The carriage links a pipette's piston to its rack and its filling lever, and slides 51 mm. Heights are from the top of the piston's head, depths from its axis. The head (7 mm across, 2 mm thick) enters from below, and a claw 5.2 mm wide grips it from behind. Hardened 2 mm pins hold the lever (4.2 mm thick) at 19.5 mm up and 2.5 behind, and the rack (4.4 mm) at 28.5 up, on the axis and 4.2 behind; the lever's detent clicks over a fourth pin at 5.2 up and 3.6 behind. The lever's stem runs forward from 22.1 to 27.9 mm up, swings down 12° to open the claw, and can rise 0.25 mm on its pin. Rails stand 10.4 mm apart with front edges 2 mm behind, and have stops at 13.5 and 83.5 mm. The front rack pin carries 101 N. A slot in the case, 7.5 mm wide, from 10.5 to 83.7 mm up and 12.2 mm in front, must be covered when the piston is down. Yearly number: 20,000.

This piece slides on every filling and every dose, so it is moulded in acetal.

- The body is 10 mm wide, with 0.2 mm of play to each rail. A gap in its middle, 4.5 mm at the front and wider toward the back for draft, takes lever and rack and leaves two cheeks, 2.64 mm thick at the front rack pin. This pin presses on them with 101 / (2 × 2.64 × 2) = 9.6 MPa.
- The pins press into 1.97 mm holes, drilled in a jig and reamed after moulding so that their distances are true.
- Wings 12.8 mm across run in front of the rails and meet the stops. Gussets brace the upper pair.
- Below hangs a round socket, 7.3 mm inside at its roof and wider at the mouth, so the head finds its way. A window at the back lets the claw in.
- A strip 9.6 mm wide, 1.2 mm thick and 80 mm tall covers the slot when the carriage is down. The lever passes through an opening in it.

The part in build123d (millimetres):

```python
"""Carriage. x runs across, y back from the piston's axis, z up.
The sizes below count z from the handle's foot, where the top of the piston's head lies at 25.5.
The finished part's origin lies on the axis at the lever pin's height, 19.5 above the top of the head."""

from math import cos, radians, sin, sqrt, tan
from build123d import *

DRAFT, PLAY, RIB = 0.6, 0.2, 1.4
SLOPE, SHUT_OFF = tan(radians(DRAFT)), tan(radians(5))  # of walls, and of edges at which the mould's halves shut on each other
PIN = 2
PIN_TIGHT = 1.97
BALL = 4
SNUG = 0.05
FILL_SLOT = (36, 109.2)
HEAD = 7
HEAD_Z = (23.5, 25.5)
CARRIAGE_HALF = 5
CARRIAGE_BACK = 6.8
CARRIAGE_Z = (31, 58)
SOCKET_R = 4.8
SOCKET_Z = 15
WING_Z, WING_SPAN, SHUTTER_Y = 39, 12.8, (-12, -10.8)
LOCK_Y = 2.5
LOCK_Z = 45
LOCK_SWING = 12
LOCK_FLOAT = 0.25
LOCK_BALL_Y = 1.5
POCKET_ROOF = 42.2
CLICK_ANGLE = 45
CLAW_W = 5.2
STEM_Z = (47.6, 53.4)
RACK_W = 4.4
RACK_PINS = [(0, 54), (4.2, 54)]
CLAMP_SPRING = (0.6, 4, 7, 11, 8)


def polar(r, angle, centre=(0, 0)):
    return centre[0] + r * cos(radians(angle)), centre[1] + r * sin(radians(angle))


def nest(wire, outside, *_):
    """From a ball's centre to the end of the spring that it sits in."""
    return sqrt((BALL / 2)**2 - (outside / 2 - wire)**2)


LOCK_BALL_Z = POCKET_ROOF - CLAMP_SPRING[4] - nest(*CLAMP_SPRING)
CLICK_PIN = polar((BALL + PIN) / 2, CLICK_ANGLE - 90, (LOCK_BALL_Y, LOCK_BALL_Z))
CARRIAGE_PINS = [(LOCK_Y, LOCK_Z), *RACK_PINS, CLICK_PIN]


def depth(y):
    """The sketch plane (x, z) at y; it faces the front."""
    return Plane.XZ.offset(-y)


def about(part, y, z):
    """The piece with its own origin at this place of the handle."""
    return Part([Pos(0, -y, -z) * part.solid()])


def block(x0, x1, y0, y1, z0, z1):
    return Solid.make_box(x1 - x0, y1 - y0, z1 - z0, Plane((x0, y0, z0)))


def frustum(*ends):
    """A solid between two rectangles: x, x, z, z at y."""
    return Solid.make_loft([Wire.make_polygon([(x0, y, z0), (x1, y, z0), (x1, y, z1), (x0, y, z1)]) for x0, x1, z0, z1, y in ends], ruled=True)


def rib(x0, x1, z0, z1, top, root, slope=SLOPE):
    """A block with these sizes at y = top, which grows by the draft toward y = root."""
    g = abs(root - top) * slope
    return frustum((x0, x1, z0, z1, top), (x0 - g, x1 + g, z0 - g, z1 + g, root))


def cross_bar(y, z, d, x0, x1):
    return Solid.make_cylinder(d / 2, x1 - x0, Plane((x0, y, z), z_dir=(1, 0, 0)))


def turned(*outline):
    """The outline (r, z) revolved about z."""
    return Solid.revolve(Face(Wire.make_polygon([(0, r, z) for r, z in outline])), 360, Axis.Z)


def claw_window():
    return rib(-CLAW_W / 2 - 0.3, CLAW_W / 2 + 0.3, HEAD_Z[0] - 3, HEAD_Z[1] - 0.8, 1.4, 9)


drilled = True

half, (low, high), roof, top = CARRIAGE_HALF, CARRIAGE_Z, HEAD_Z[1], FILL_SLOT[1] + 2
gap, socket = RACK_W / 2 + SNUG, HEAD / 2 + PLAY
sill = LOCK_Z + LOCK_FLOAT + (STEM_Z[0] - LOCK_Z) / cos(radians(LOCK_SWING)) - (LOCK_Y - SHUTTER_Y[0]) * tan(radians(LOCK_SWING))
with BuildPart() as part:
    for z0, z1, reach in ((low - 1, high + 0.5, SHUTTER_Y[1] - 0.1), (roof + 0.5, low + 1, -4), (roof + 0.5, high + 0.5, CARRIAGE_BACK)):
        with BuildSketch(depth(0)):  # cheeks
            with Locations((0, z0)):
                Rectangle(2 * half, z1 - z0, align=(Align.CENTER, Align.MIN))
        extrude(amount=-reach, taper=DRAFT)
    add(rib(-8, 8, roof, low + 0.1, SHUTTER_Y[0], -4, -SHUT_OFF), mode=Mode.SUBTRACT)  # their lower edges lean
    add(frustum((-WING_SPAN / 2, WING_SPAN / 2, high - RIB, high + 0.2, 0), (PLAY - half, half - PLAY, high - 1, high + 0.2, SHUTTER_Y[1] - 0.7)))  # gussets of the upper wings
    add(rib(-gap, gap, roof, high + 1, SHUTTER_Y[1], 9), mode=Mode.SUBTRACT)
    for z0, z1 in ((WING_Z, LOCK_Z - 2), (high - 2.4, high + 0.2)):  # wings, which meet the stops
        add([block(x, x + 2, 0, 1.8, z0, z1) for x in (WING_SPAN / 2 - 2, -WING_SPAN / 2)])
    add(rib(-8, 8, high + 0.1, high + 2, SHUTTER_Y[0], 9), mode=Mode.SUBTRACT)
    with BuildSketch(Plane.YZ):  # shuts the long slot
        front, back = SHUTTER_Y
        Polygon((front, low + PLAY), (back, low + PLAY), (back, top - 1.5), (front + 0.6, top), (front, top), align=None)
    extrude(amount=half - PLAY, both=True)
    add(block(-gap, gap, -13, SHUTTER_Y[1], sill, STEM_Z[1] + 0.6), mode=Mode.SUBTRACT)  # the open lever lies on its sill
    add(turned((socket + 0.6, SOCKET_Z), (SOCKET_R, SOCKET_Z), (SOCKET_R, roof + 2), (0, roof + 2),  # its roof clears the piston's gate
               (0, roof + 0.4), (1.2, roof + 0.4), (1.4, roof), (socket - 0.05, roof), (socket + 0.05, SOCKET_Z + 1)))
    add(claw_window(), mode=Mode.SUBTRACT)
    if drilled:
        add([cross_bar(y, z, PIN_TIGHT, -7, 7) for y, z in CARRIAGE_PINS], mode=Mode.SUBTRACT)

result = about(part.part, 0, LOCK_Z)
```
